Four screws hold each wheel of a desktop robot, and their heads sit at the bottom of open wells in the white ABS wheel. Close those wells. The closures should keep dust and small fingers out, mark the wheel so that its turning can be seen, stay in when it spins at 450 rpm, and come out with a needle when the wheel must be changed.

Each well ends in a round seat 5.35 mm in diameter and 1.7 mm deep, measured from the wheel's outer face. Below the seat it narrows to about 4.5 mm, and the screw head reaches exactly up to the seat's floor. The wells lie 16.3 mm from the axle. The wheel's face may touch walls and furniture. Eight per robot makes 24,000 a year.

Glue would spoil the next wheel change, and a hard plug would need a close fit in a moulded hole. A soft plug holds by its own squeeze, so this is a yellow moulded TPE, 90 Shore A.

It is 5.6 mm across for a 5.35 mm seat, a squeeze of 0.25 mm on the diameter, which forgives the variation of both mouldings. At 450 rpm and 16.3 mm from the axle, the acceleration is 47.1² x 0.0163 = 36 m/s², a few times gravity and directed sideways into the seat's wall, so it doesn't push the plug out.

The length is 1.8 mm. It rests on the narrow ledge around the screw head and stands 0.1 mm proud, so the soft plug meets a wall before the ABS around it. A 0.3 mm chamfer at the inner end starts it in the hole, and the outer edge is rounded by 0.3 mm, the least that `outline` draws, though 0.2 is entered.

The part in CadQuery (millimetres):

```python
"""Wheel stud. Z points out of the wheel, and z = 0 is the floor of the seat, 1.7 mm below the wheel's outer face."""

import cadquery as cq

STUD_D = 5.6
STUD_H = 1.7  # the studs are soft plugs over the wheel's screws

stud = (
    cq.Workplane("XY")
    .circle(STUD_D / 2)
    .extrude(STUD_H + 0.1)
    .faces("<Z")
    .edges()
    .chamfer(0.3)
    .faces(">Z")
    .edges()
    .fillet(0.3)
)

result = stud
```
